The forks of a pallet stacker are 6 mm steel channels, open downwards, and their outer legs need reinforcing near the heel.

- Datum: the heel, where the fork meets the carriage plate; heights from the fork's top face.
- The outer leg's flat inner face runs from -14, where the bend ends, to its lower edge at -55.
- When the fork is down, a support arm lies beside the leg, 9 mm from that face.
- Behind the carriage plate a 12 mm upright continues the leg. It begins flush with the leg's outer face and reaches inwards.
- Bending moment per fork: 3.5 kN m at the heel, falling to 0.6 at 700 mm.
- A 12 mm strap lies under the fork's top, from -6 to -18, for 380 mm from the heel, and must be tied to this piece. Its edge runs 6 mm from the leg's inner face for the first 180 mm, then tapers away from it.
- Many load cycles, indoors.
- 2,000 a year.

The room is a slot 9 mm wide, so the reinforcement has to be a flat strip against the leg. It is laser cut from 6 mm S355, the steel of welded forks, and welded on. That leaves 3 mm to the support arm.

Leg and strip together are 12 mm thick and line up with the 12 mm upright behind the carriage plate. The force in the leg then passes straight through the plate, over twice the steel that the leg has alone.

The strip is 41 mm high: it starts where the bend ends, so it lies flat, and finishes level with the leg's lower edge. Its top 4 mm, from -14 to -18, meet the strap's edge, and a weld along the first 180 mm ties the two. It runs 700 mm from the heel, to where the moment has dropped to about a sixth. Over the last 100 mm it tapers from 41 to 15, because a square end would make a sudden step in stiffness and a place for cracks to start.

CAD program (FreeCAD, mm):

```python
"""Fork doubler. Lines the outer leg, between it and the support arm. Drawn in side view: x from the heel, y up; y = 0 is its top edge, 14 below the fork's top face"""

import FreeCAD as App
import Part
from FreeCAD import Vector

FORK_H = 55
FORK_T = 6
FORK_BEND_R = 8
DOUBLER_T = 6
DOUBLER_L = 700


def outline(*points):
    """A flat polygon."""
    corners = [Vector(x, y, 0) for x, y in points]
    return Part.Face(Part.makePolygon(corners + corners[:1]))


height = FORK_H - FORK_T - FORK_BEND_R
profile = outline((0, 0), (DOUBLER_L, 0), (DOUBLER_L, -15), (DOUBLER_L - 100, -height), (0, -height))
doubler = profile.extrude(Vector(0, 0, DOUBLER_T))

result = doubler
Part.show(result)
```
